One washer is to serve two shaft ends in a driverless forklift, two on wheel shafts and three on steering servos, so 1,000 are needed a year. On the wheel shaft it holds the inner ring of a 30205 taper roller bearing, 25 mm bore, by its small face, where a part may be at most 31 mm across to clear the cage, against up to 9.5 kN of side pull; the shaft stops 0.5 mm short of that face, and the pocket beyond is 42 mm across and 11 mm deep. On the servo it holds a pinion with a 25 mm bore, chamfered to 26, whose shaft stops 1 mm short, with 12 mm free beyond; both shafts have an M10 thread in the end.

Both shafts stop short of the face, so a flat disc clamps the ring or pinion and never bottoms on the shaft. That lets one part do both jobs.

The disc is 30 mm across, 1 mm less than the bearing allows. One of 34 mm would seat more widely, but it is 3 mm over that limit and would rub on the cage. The seat between 26 and 30 mm has 176 mm², and 9.5 kN presses on it with 54 MPa, which C45 bears easily.

The wheel shaft's pocket is only 11 mm deep, so the screw's head has to be sunk. An M10 countersink is 5.7 mm deep; in a 9 mm disc it leaves 3.3 mm of full bore below and 2 mm of air above.

I turn it from C45 bar, drill and countersink it, and chamfer the outer rim by 0.5 mm.

CAD program (FreeCAD, mm):

```python
"""End washer."""

import FreeCAD as App
import Part
from FreeCAD import Vector

CLEAR = {3: 3.4, 4: 4.5, 5: 5.5, 6: 6.6, 8: 9, 10: 11, 12: 13.5, 16: 17.5, 20: 22}
SUNK = {4: 8.96, 5: 11.2, 6: 13.44, 8: 17.92, 10: 22.4, 12: 26.88, 16: 33.6}  # ISO 10642 heads


def turn(profile):
    """Revolves corners (r, z) about the z axis."""
    points = [Vector(r, 0, z) for r, z in profile]
    face = Part.Face(Part.makePolygon(points + points[:1]))
    return face.revolve(Vector(0, 0, 0), Vector(0, 0, 1), 360)


def countersunk(shape, d, places, depth):
    for place in places:
        hole = Part.makeCylinder(CLEAR[d] / 2, depth, place - Vector(0, 0, depth))
        sink = (SUNK[d] - CLEAR[d]) / 2
        head = Part.makeCone(CLEAR[d] / 2, SUNK[d] / 2, sink, place - Vector(0, 0, sink))
        shape = shape.cut(hole).cut(head)
    return shape


END_WASHER = [(0, 0), (15, 0), (15, 8.5), (14.5, 9), (0, 9)]  # the bearing's cage allows 31 across

washer = turn(END_WASHER)
washer = countersunk(washer, 10, [Vector(0, 0, 9)], 9)

result = washer.removeSplitter()
Part.show(result)
```
